A breaker must open on a fault even while its toggle is held on. A pawl therefore passes the link's push to the contact carrier, and gives way once a latch releases it.

- Datum: the pawl's pin and the pole mid-plane, breaker closed; x up, y forward, z right, mm.
- Pin: 2 mm, fixed in the carrier, ending at z 4.3. Nothing else may be needed to keep it in.
- Link: 1.6 mm wire at (0.2, -2.8), pushing upward with 38 N. Its straight part crosses at z 5.7 and beyond.
- Latch: turns about (-1.3, -10.3) and supports the pawl at (-5.8, -4.7), z 2.4 to 4.4. The support must not turn the latch.
- Return spring: 0.3 mm wire, passing near (-2.1, -6.3) at z 6.3.
- Room: carrier below z 2.3, case wall at z 7.6.
- Motion: 6° to reset, 42° when released.
- Quantity: 200,000 a year.

Two unequal arms reduce the latch's load. The link pushes 2.75 mm from the pin and the beak bears at 7.5 mm, so the latch carries 38 x 2.75 / 7.5 = 14 N.

The beak's arm stands at right angles to the line from its tip to the latch's pivot. The 14 N therefore points straight at that pivot and does not turn the latch.

I mould the pawl in PA6-GF30 V0, as a flat profile 2.6 mm thick. That leaves 0.7 mm to the link's straight part. The finger that meets the wire is 2.2 mm thick at its root. There the stress is 38 x 1.75 / 2.1 mm³ = 32 MPa. That leaves out the inner corner between finger and hub, which the link's push pulls open. Left sharp, with 0.05 mm from the mould, it would raise the stress to about 3 x 32 = 96 MPa, and glass-filled nylon cracks from such a corner. So it has a radius of 0.5 mm, which keeps the peak to about 1.5 x 32 = 48 MPa. The wire bears further out on the finger and clears that radius. The beak's load pulls open the corner between its arm and the hub, which has the same radius.

When the latch lets go, the finger swings aside like a door and the link can pass.

The pin's hole is blind, so its floor keeps the pin in. A round peg reaches out to z 7.3 for the return spring.

CAD program (build123d, mm):

```python
"""Pawl. The link pushes square on its finger, and swings it aside like a door as soon as the latch's prop leaves the beak.

Drawn about the latch's pivot, so the pawl's pin is at (1.3, 10.3); the directions and z are the brief's.
"""

from math import atan2, cos, degrees, hypot, radians, sin
from build123d import *

DRAFT = 0.75  # of the peg; the flat profile has none
CUT = Mode.SUBTRACT
DOWN = (Align.CENTER, Align.CENTER, Align.MAX)


def turned(point, angle, about=(0, 0)):
    """A point of a piece that is turned by angle and has its origin at about."""
    c, s = cos(radians(angle)), sin(radians(angle))
    return about[0] + c * point[0] - s * point[1], about[1] + s * point[0] + c * point[1]


def bearing(a, b):
    return degrees(atan2(b[1] - a[1], b[0] - a[0]))


POLE = 17.8
POLE_SKIN = 1.3
ROOM = POLE / 2 - POLE_SKIN
PIVOT_D = 2
LINK_D = 1.6
EYE = (1.5, 7.5)
PAWL = (1.3, 10.3)
PAWL_T = 2.6
PAWL_HUB = 1.85
ROOT_R = 0.5  # of the inner corners at the hub, which the load pulls open
BEAK = 7.5
PAWL_TILT = bearing((0, 0), PAWL) - 90
PAWL_PEG, PAWL_PEG_R, PAWL_PIN = turned((-1.3, -6.5), PAWL_TILT, PAWL), 0.8, (-5.7, 4.3)  # the pin's ends: one in the carrier, one in the blind hole here
PROP_R = (hypot(*PAWL) ** 2 - BEAK**2) ** 0.5  # so the beak presses straight at the latch's pivot
PROP_ANGLE = bearing((0, 0), PAWL) + degrees(atan2(BEAK, PROP_R))
LAYER = 2.4
PLAY = 0.15  # of a pin in a moulded eye


def outline(points):
    """A face from its corners; a third number rounds that corner."""
    if sum(a[0] * b[1] - b[0] * a[1] for a, b in zip(points, points[1:] + points[:1])) < 0:
        points = points[::-1]
    with BuildSketch() as face:
        Polygon(*[p[:2] for p in points], align=None)
        for x, y, *radius in points:
            if radius:
                fillet(face.vertices().sort_by_distance((x, y, 0))[0], radius[0])
    return face.sketch


def prism(face, start, end, taper=DRAFT):
    """A face or outline extruded from z = start to end, and drafted toward end."""
    with BuildPart() as body:
        extrude(outline(face) if isinstance(face, list) else face, abs(end - start), dir=(0, 0, 1))
        if taper:
            draft(body.faces() - body.faces().filter_by(Plane.XY), Plane.XY, taper)
    return (body.part.mirror(Plane.XY) if end < start else body.part).moved(Pos(0, 0, start))


def post(at, r, start, end, taper=DRAFT):
    """A drafted round with radius r at start."""
    with BuildSketch() as face:
        with Locations(at):
            Circle(r)
    return prism(face.sketch, start, end, taper)


door = turned(EYE, -PAWL_TILT)[0] + LINK_D / 2
beak = [turned((x, 0), PROP_ANGLE - 90 - PAWL_TILT) for x in (1.1 - BEAK, -BEAK)]
arch = [(-1, -1.2), (-2.4, -1.8), (-4, -2.75), (-5.1, -3.6, 0.5), *beak, (-6.2, -4.2), (-6.9, -2.6), (-6.7, -0.3), (0, 2.8, 2.5)]  # its back holds the tripped latch aside
finger = [(3.3, 1.2, 1), (3.6, -1.2, 2), (2.7, -6.9, 0.8), (0.6, -7.5), (-1.3, -7.3), (-1.3, -5.7), (0, -6.5), (door, -6.5, 0.7), (door, -1)]
with BuildPart() as pawl:
    with BuildSketch(Plane.XY.offset(LAYER)):
        add(outline([(*turned(p, PAWL_TILT, PAWL), *p[2:]) for p in arch + finger]))
        with Locations(PAWL):
            Circle(PAWL_HUB)
    extrude(amount=PAWL_T)
    fillet(pawl.edges().filter_by(Axis.Z).sort_by_distance((*turned((0, -PAWL_HUB), PAWL_TILT, PAWL), LAYER))[:2], ROOT_R)  # where finger and arch leave the hub
    with Locations((*PAWL, PAWL_PIN[1] + 0.1)):
        Cylinder((PIVOT_D + PLAY) / 2, POLE, align=DOWN, mode=CUT)
    add(post(PAWL_PEG, PAWL_PEG_R + 0.02, LAYER, ROOM - 0.3))

result = pawl.part
```
